Please design the plate that joins a robot's end-of-arm tool to the robot. Heights are from the underside, positions from the plate's middle.

The robot's clamp takes a 100 mm square with 45° bevels on the left and right edges, starting 0.5 mm up and ending at 5.5 mm. Two 18 mm square posts stand 36.5 mm left and right of the middle and 7 mm behind it, with their feet at 8 mm. In front of each post, a pair of clamping plates grips a dovetail running front to back, over the last 48 mm to the front edge. The dovetail is 12.5 mm over its tips with 45° flanks, and the clamping plates reach 2.2 mm below its top.

The worst load is 106 N pushing one post backwards, 165 mm up. The tool is weight-limited and works indoors, dry. We need 20 a year.

The load puts 106 × 157 mm = 16.6 N m into one post's foot, and the dovetail has to take it without a joint of its own. I therefore mill the plate and its rails from one piece of 6061-T6; 20 a year justifies no tooling.

The rails rise 2.5 mm from a floor at 5.5 mm, which leaves 0.3 mm under the clamping plates. They run the full 100 mm, so the posts stand on the same rails that the clamps grip. A third rail runs along the middle. Rails, bevels and pockets can all be cut from above in one set-up, which keeps the rails true to the robot's bevels.

To save weight, four 16 × 40 mm pockets go 4.2 mm into the floor between the rails. They leave 1.3 mm of skin, away from the loaded rails. Their 6.5 mm corners and 4 mm bottom fillets suit an 8 mm ball-nosed cutter.

The part in CadQuery (millimetres):

```python
"""Base plate."""

import cadquery as cq

RAIL_W = 12.5
RAIL_H = 2.5
RAIL_TIP = 0.5
PLATE, PLATE_T, PLATE_LAND = 100, 8, 0.5
PLATE_FLOOR = PLATE_T - RAIL_H
RAIL_END_R = 3
POCKET_W, POCKET_L, POCKET_R, POCKET_H, POCKET_FILLET, POCKET_Y = 16, 40, 6.5, 4.2, 4, 23
UPRIGHT_X = 36.5


def rail(width):
    """A rail from its right neck over the face, which lies at v = 0, to its left neck."""
    tip = width / 2
    side = [(tip - RAIL_H + RAIL_TIP, -RAIL_H), (tip, -RAIL_TIP), (tip - RAIL_TIP, 0)]
    return side + [(-u, v) for u, v in reversed(side)]


def jaw_root(width):
    return width / 2 + RAIL_TIP


RAIL_XS = (-UPRIGHT_X, 0, UPRIGHT_X)
POCKETS = [(x * UPRIGHT_X / 2, y * POCKET_Y) for x in (-1, 1) for y in (-1, 1)]
BEVEL = PLATE_FLOOR - PLATE_LAND


def plate_pockets():
    return (
        cq.Workplane("XY", origin=(0, 0, PLATE_FLOOR))
        .pushPoints(POCKETS)
        .rect(POCKET_W, POCKET_L)
        .extrude(-POCKET_H)
        .edges("|Z")
        .fillet(POCKET_R)
        .faces("<Z")
        .edges()
        .fillet(POCKET_FILLET)
    )


half = PLATE / 2
rails = [(x + u, PLATE_T + v) for x in reversed(RAIL_XS) for u, v in rail(RAIL_W)]
section = [(-half, 0), (half, 0), (half, PLATE_LAND), (half - BEVEL, PLATE_FLOOR), *rails, (BEVEL - half, PLATE_FLOOR), (-half, PLATE_LAND)]

rail_ends = (
    cq.Workplane("XY", origin=(0, 0, PLATE_FLOOR))
    .pushPoints([(x, 0) for x in RAIL_XS])
    .rect(2 * jaw_root(RAIL_W), PLATE)
    .extrude(RAIL_H)
    .edges("|Z")
    .fillet(RAIL_END_R)
)
around_rails = (
    cq.Workplane("XY", origin=(0, 0, PLATE_FLOOR))
    .rect(PLATE, PLATE)
    .extrude(RAIL_H)
    .cut(rail_ends)
)

result = (
    cq.Workplane("XZ")
    .polyline(section)
    .close()
    .extrude(half, both=True)
    .cut(around_rails)
    .cut(plate_pockets())
)
```
